Each driven wheel of a robot mower hangs on a gearmotor's 8 mm shaft. This part carries the shaft's bearings, holds the motor and closes the opening in the plastic chassis. 60,000 a year; wet grass and hose water outside, IPX6.

Datum: the motor's flange face, z = 0, z toward the wheel, mm.

- Chassis: a collar 58.6 across ending at z = 0, bore 52.6 at its mouth, tapering to 52.2 at z = -17, O-ring 53 × 2; four 3.9 thread-forming screws on a 72 circle, at 45°.
- Motor, from behind: flange 47 across, 4 thick, its front edge chamfered by 0.7; four 2.9 thread-forming screws on a 40 circle, at 0°.
- Bearings: 608 (22 × 7) at z = 0 to 7, 698 (19 × 6) at 16 to 22. Lip seal 8 × 16 × 3 at 24 to 27.
- The hub turns from z = 28 on; beyond z = 21 the wheel leaves a bore of 44 free.
- Load: 93 N across the shaft at z = 40; motor torque up to 4.5 N m.

With the load at z = 40 and bearing centres at 3.5 and 19, the outer seat carries 93 × 36.5 / 15.5 = 219 N and the inner one 126 N. On so short a base the two seats must be in line. The part is therefore injection moulded in PA6-GF30 with stock in both seats, which are then bored in one set-up, 0.04 mm under the bearings.

Both bearings enter from the motor's side, the smaller one through the larger seat, and the motor's face closes them in. The seal goes in after the motor, from the wheel's side.

A stepped tube carries the seats and four ribs 2.2 mm thick tie it to a plate 64 mm square and 3.5 mm thick. The spigot, 52 mm outside and 10 mm long, centres the housing in the chassis and the motor's flange inside itself. The O-ring lies in a groove 1.5 mm deep round it, squeezed by 25%. The motor's screws end in blind bosses, so they open no path for water.

CAD program (CadQuery, mm):

```python
"""Axle housing. z = 0 lies on the motor's flange, z points to the wheel."""

import math
import cadquery as cq

WALL = 3
COVE = WALL / 2
ROOT = 1
BORED_PRESS = 0.04
SEAL_PRESS = 0.2
BIG, SMALL = 3.9, 2.9  # thread-forming screws
PILOT = {BIG: 3.1, SMALL: 2.3}
CLEAR = {BIG: 4.6, SMALL: 3.5}
BOSS = {BIG: 8, SMALL: 6}
MOTOR_FLANGE = (47, 4)
MOTOR_PCD = 40
SPIGOT_D = 52
HOUSING_PCD = 72
HOUSING_T = 3.5
FIXED_BEARING = (8, 22, 7, 12.5)  # 608: bore, outside, width, inner ring
FREE_BEARING, FREE_BEARING_AT = (8, 19, 6, 11.5), 16  # 698
AXLE_SEAL_AT = 24
LIP_SEAL = (8, 16, 3)


def circle_of(count, diameter, start=0):
    return cq.Workplane("XY").polarArray(diameter / 2, start, 360, count)


def run(height, draft=1.0):
    """How far a drafted wall leans over its height."""
    return abs(height) * math.tan(math.radians(draft))


def turned(points):
    """The solid of revolution of (radius, z) points about z."""
    return cq.Workplane("XZ").polyline(points).close().revolve(360, (0, 0, 0), (0, 1, 0))


def inside_corner(edge):
    """Whether the edge is a foot on the plate or a joint between a rib and the tube."""
    x, y, z = edge.Center().toTuple()
    if abs(z - HOUSING_T) < 0.01:
        return math.hypot(x, y) < 30
    return HOUSING_T < z < 15.1 and math.hypot(x, y) < 14 and abs(abs(x) - abs(y)) < 2


wide, first = FIXED_BEARING[1] - BORED_PRESS, FIXED_BEARING[2]
bore, second, stack = FREE_BEARING[1] - BORED_PRESS, FREE_BEARING_AT - 0.5, FREE_BEARING_AT + FREE_BEARING[2]
nose, r = AXLE_SEAL_AT + LIP_SEAL[2], SPIGOT_D / 2

plate = (
    cq.Workplane("XY")
    .placeSketch(cq.Sketch().rect(64, 64).vertices().fillet(7))
    .extrude(HOUSING_T, taper=3)
)

tube_profile = (
    cq.Sketch()
    .polygon([
        (0, 0), (wide / 2 + 3, 0), (wide / 2 + 2.7, first + 2), (bore / 2 + 3.3, first + 5),
        (bore / 2 + 2.9, stack + 1), (11, stack + 2.5), (10.8, nose), (0, nose), (0, 0),
    ])
    .vertices(cq.selectors.BoxSelector((12, first + 1, -1), (14, first + 6, 1)))
    .fillet(4)
    .reset()
    .vertices(cq.selectors.NearestToPointSelector((11, stack + 2.5, 0)))
    .fillet(COVE)
    .reset()
)
tube = cq.Workplane("XZ").placeSketch(tube_profile).revolve(360, (0, 0, 0), (0, 1, 0))

spigot = turned([
    (r, 0), (r - 0.12, -9.2), (r - 0.7, -10),
    (MOTOR_FLANGE[0] / 2 + 0.4, -10), (MOTOR_FLANGE[0] / 2 + 0.1, 0),
])

boss_h = 12 - HOUSING_T
boss = cq.Solid.makeCone(BOSS[SMALL] / 2 + run(boss_h), BOSS[SMALL] / 2, boss_h, cq.Vector(0, 0, HOUSING_T))
bosses = circle_of(4, MOTOR_PCD).eachpoint(lambda loc: boss.moved(loc))

ribs = (
    cq.Workplane("XY", origin=(0, 0, HOUSING_T))
    .polarArray((12 + 29) / 2, 45, 360, 4)
    .rect(29 - 12, 2.2)
    .extrude(15 - HOUSING_T, taper=0.6)
)

housing = plate.union(tube).union(spigot).union(bosses).union(ribs)
housing = housing.edges().filter(inside_corner).fillet(1.2)
housing = housing.edges(
    cq.selectors.BoxSelector((-24, -24, -0.1), (24, 24, 0.1), boundingbox=True)
).fillet(ROOT)

# Seats of both bearings and of an 8 x 16 x 3 lip seal; groove of the 53 x 2 O-ring
seal = LIP_SEAL[1] - SEAL_PRESS
seats = turned([
    (0, 0), (wide / 2 + 0.4, 0), (wide / 2, 0.5), (wide / 2, first),
    (bore / 2 + 0.4 + run(second - first), first), (bore / 2 + 0.4, second),
    (bore / 2, second + 0.5), (bore / 2, stack), (7, stack), (7, AXLE_SEAL_AT),
    (seal / 2, AXLE_SEAL_AT), (seal / 2, nose - 0.5), (seal / 2 + 0.4, nose), (0, nose),
])
groove = turned([(r, 0), (r, 1.5), (r + 2.9, 1.5), (r + 2.9, 0)]).faces(">Z").edges().fillet(0.4)
housing = housing.cut(seats).cut(groove)

# The cored holes for thread-forming screws, with their lead-in
pilot_r = PILOT[SMALL] / 2 + 0.05
pilot = turned([(0, 0), (pilot_r + 0.5, 0), (pilot_r, 0.8), (pilot_r - run(10, 0.6), 10), (0, 10)]).val()
clear = cq.Solid.makeCone(CLEAR[BIG] / 2, CLEAR[BIG] / 2 + run(HOUSING_T), HOUSING_T)
housing = housing.cut(circle_of(4, MOTOR_PCD).eachpoint(lambda loc: pilot.moved(loc)))
housing = housing.cut(circle_of(4, HOUSING_PCD, 45).eachpoint(lambda loc: clear.moved(loc)))

result = housing
```
